This is the surface on which a low robot carries a 300 kg rack. It turns with the rack. Datum: the turning axis and the top face.

- Cover the chassis below when aligned with it, without overhang: 730 × 540 mm, corners of 200 mm radius.
- Mounting: a steel disc, 404 mm across, with eight M10 threads on a 380 mm circle, the first at 22.5°.
- Eight bolt heads, 13 mm across and 8 high, stand on that disc on a 186 mm circle.
- A camera lens sits on the axis, 140 mm below the top face. It must see a 60 mm square code 30 mm above that face, even 15 mm off centre.
- Nothing may stand above the top face.
- Load: 2.95 kN; take all of it at one end, as a safe limit.
- The robot has a mass limit, so weight counts. Indoor use.

Stiffness over a long overhang, at low weight, points to aluminium. At 15 mm thick the plate weighs about 13 kg; steel of equal bending stiffness would weigh about 27. With the whole rack on one end, 189 mm beyond the nearest two screws, the stress between their holes is 2,950 × 189 / (494 × 15² / 6) = 30 MPa.

The code's corner, 15 mm off centre, lies 57 mm from the axis. Seen from the lens, that ray crosses the top face at 57 × 140 / 170 = 47 mm, so the hole is 100 mm across.

Underneath, a pocket 210 mm wide and 10 deep clears the bolt heads and leaves a 5 mm lip round the hole. The M10 screws are countersunk and lie 1.5 mm below the face, clear of the rack. The top also has a shallow recess, 122 × 77 × 5 mm, near one end.

The plate is milled from precision-ground plate, which is already flat, then anodised.

The part in CadQuery (millimetres):

```python
"""Top plate. The turning axis is z; the underside is at z = 0 and the top face at z = 15."""

import cadquery as cq

WIDTH = 540
LENGTH = 730
CORNER = 200
EDGE_BREAK = 0.25  # on cut edges that a hand meets
TOP_T, TOP_HOLE, TOP_LIP, TOP_POCKET, TOP_EDGE = 15, 100, 5, 210, 0.6
TOP_CIRCLE, TOP_SCREWS, TOP_START, TOP_SINK = 380, 8, 22.5, 1.5
RECESS, RECESS_Y, RECESS_DEEP, RECESS_R = (122, 77), -299, 5, 3.2  # corner radius
CLEAR = {3: 3.4, 4: 4.5, 5: 5.5, 6: 6.6, 8: 9, 10: 11}
SUNK = 2.24  # head of a countersunk screw over its thread

SMALLEST = cq.selectors.RadiusNthSelector(0)

plate = (
    cq.Workplane()
    .box(WIDTH, LENGTH, TOP_T, centered=(True, True, False))
    .edges("|Z")
    .fillet(CORNER)
    .faces("<Z")
    .edges()
    .chamfer(TOP_EDGE)
    .faces(">Z")
    .workplane(origin=(0, 0, TOP_T))
    .hole(TOP_HOLE)
    .faces(">Z")
    .edges()
    .chamfer(TOP_EDGE)
)

# room for the bolt heads on the disc
plate = plate.cut(cq.Workplane().circle(TOP_POCKET / 2).extrude(TOP_T - TOP_LIP))
plate = plate.faces("<Z").edges(SMALLEST).chamfer(EDGE_BREAK)
plate = plate.faces("|Z").faces("<Z[1]").edges(SMALLEST).chamfer(EDGE_BREAK)

# the screws' sinks
plate = (
    plate.faces(">Z")
    .workplane(origin=(0, 0, TOP_T))
    .polarArray(TOP_CIRCLE / 2, TOP_START, 360, TOP_SCREWS)
    .hole(SUNK * 10, TOP_SINK)
    .faces(">Z")
    .edges(SMALLEST)
    .chamfer(EDGE_BREAK)
    .faces(">Z")
    .workplane(offset=-TOP_SINK, origin=(0, 0, TOP_T))
    .polarArray(TOP_CIRCLE / 2, TOP_START, 360, TOP_SCREWS)
    .cskHole(CLEAR[10], SUNK * 10, 90)
)

# the recess
recess = (
    cq.Workplane(origin=(0, RECESS_Y, TOP_T - RECESS_DEEP))
    .box(*RECESS, RECESS_DEEP, centered=(True, True, False))
    .edges("|Z")
    .fillet(RECESS_R)
)
recess_rim = cq.selectors.BoxSelector(
    (-RECESS[0] / 2 - 1, RECESS_Y - RECESS[1] / 2 - 1, TOP_T - 1),
    (RECESS[0] / 2 + 1, RECESS_Y + RECESS[1] / 2 + 1, TOP_T + 1),
)
plate = plate.cut(recess).faces(">Z").edges(recess_rim).chamfer(EDGE_BREAK)

result = plate
```
